Needed: 400 a year of the turning face of a rotary actuator, to which a tooling plate is bolted. Datum: centre of the mounting face, Z up, away from the actuator. Sizes in mm.
- Below is a steel hub: seat at Z -11.5, spigot 41.96 x 3, M6 threads on a 62 circle from 30° in steps of 60°. A 6 mm dowel stands 8 out of it at X -31.
- A circlip with lugs 33 across sits inside the spigot's circle, above the hub.
- The table also clamps the bearing's inner ring, 80 to 87.9 across, whose shim lies level with the hub's seat. The outer ring must stay free.
- A fixed ring, 124 outside and 91 inside, has its top at Z -10.5.
- Tooling plate: four M10 screws on a 76 square, reaching 9.8 deep; two 6 mm dowels at Y ±45, standing 8 out.
- 25 N m of torque; 9 kg hangs from the face.

The tooling screws reach only 9.8 mm deep, so the table is C45 steel: 10 mm of M10 thread is enough in it. It is turned to 122 mm, which leaves 2.3 mm outside the threads.

An 85 mm boss, 1.5 mm high, reaches down inside the fixed ring and clamps the bearing's inner ring without touching the outer one. The rim then runs 0.5 mm above the fixed ring.

The 42 mm bore centres on the hub's spigot and leaves the circlip open from above. Pilot bore, boss and rim are cut in one holding. The M6 heads are sunk 7 mm, below the mounting face, with 4.5 mm of steel under them. The hub's dowel passes a 6.1 mm hole, because it only sets the angle. The two tooling dowels are driven in above a step, with punch holes behind.

The model, in FreeCAD:

```python
"""Turntable. Its mounting face is z = 0."""

import math
import FreeCAD as App
import Part
from FreeCAD import Vector

CLEARANCE = {2.5: 2.9, 3: 3.4, 5: 5.5, 6: 6.6, 10: 11}
COUNTERBORE = {5: 9, 6: 11, 10: 18}
LEAD_IN = 0.5
BEARING_W = 8
BEARING_Z = 45.5
INNER_SHIM_T = 0.5
CLAMP_W = BEARING_W + INNER_SHIM_T
HUB_FACE_Z = BEARING_Z + CLAMP_W
HUB_FLANGE_D = 85
HUB_SPIGOT_D = 42
HUB_CIRCLE = 62
HUB_SCREW_SINK = 7
HUB_SCREWS = [(HUB_CIRCLE / 2 * math.cos(math.radians(a)), HUB_CIRCLE / 2 * math.sin(math.radians(a))) for a in range(30, 360, 60)]
HUB_DOWEL, HUB_DOWEL_PASS_D = (-HUB_CIRCLE / 2, 0), 6.1  # the spigot centres the turntable and the screws drive it; this dowel only clocks it
TABLE_D, TABLE_T, TABLE_TOP = 122, 10, 65.5
TABLE_BOSS_T = TABLE_TOP - TABLE_T - HUB_FACE_Z
DOWEL_SEAT = 8.5
PUNCH_D = 3
DOWEL_TIGHT_D = 5.98
TABLE_DOWELS = [(0, -45), (0, 45)]
PLATE_SCREW_SPAN = 76
PLATE_SCREWS = [(i * PLATE_SCREW_SPAN / 2, j * PLATE_SCREW_SPAN / 2) for i in (-1, 1) for j in (-1, 1)]


def bore(shape, places, d, depth, lead=0):
    """Flat-bottomed holes, with a chamfer at the mouth."""
    for x, y in places:
        shape = shape.cut(Part.makeCylinder(d / 2, depth, Vector(x, y, -depth)))
        if lead:
            shape = shape.cut(Part.makeCone(d / 2, d / 2 + lead, lead, Vector(x, y, -lead)))
    return shape


def counterbored(shape, places, d, sink, through, lead=0):
    shape = bore(shape, places, CLEARANCE[d], through)
    return bore(shape, places, COUNTERBORE[d], sink, lead)


def dowel_seats(shape, places, through):
    """A step keeps the dowel from sinking, and a small hole lets a punch reach it."""
    shape = bore(shape, places, DOWEL_TIGHT_D, DOWEL_SEAT, 0.3)
    return bore(shape, places, PUNCH_D, through)


def half_section(points):
    """The section of a turned piece, from (diameter, z) corners."""
    corners = [Vector(d / 2, 0, z) for d, z in points]
    return Part.Face(Part.makePolygon(corners + corners[:1]))


under = -TABLE_T - TABLE_BOSS_T
table = half_section([
    (HUB_SPIGOT_D, 0), (TABLE_D - 2 * LEAD_IN, 0), (TABLE_D, -LEAD_IN), (TABLE_D, LEAD_IN - TABLE_T), (TABLE_D - 2 * LEAD_IN, -TABLE_T), (HUB_FLANGE_D, -TABLE_T),
    (HUB_FLANGE_D, under), (HUB_SPIGOT_D + 2 * LEAD_IN, under), (HUB_SPIGOT_D, under + LEAD_IN)]).revolve(Vector(0, 0, 0), Vector(0, 0, 1), 360)
table = counterbored(table, HUB_SCREWS, 6, HUB_SCREW_SINK, -under)
table = bore(table, PLATE_SCREWS, 10, TABLE_T)
table = dowel_seats(table, TABLE_DOWELS, TABLE_T)
table = bore(table, [HUB_DOWEL], HUB_DOWEL_PASS_D, -under, 0.3)

result = table.removeSplitter()
Part.show(result)
```
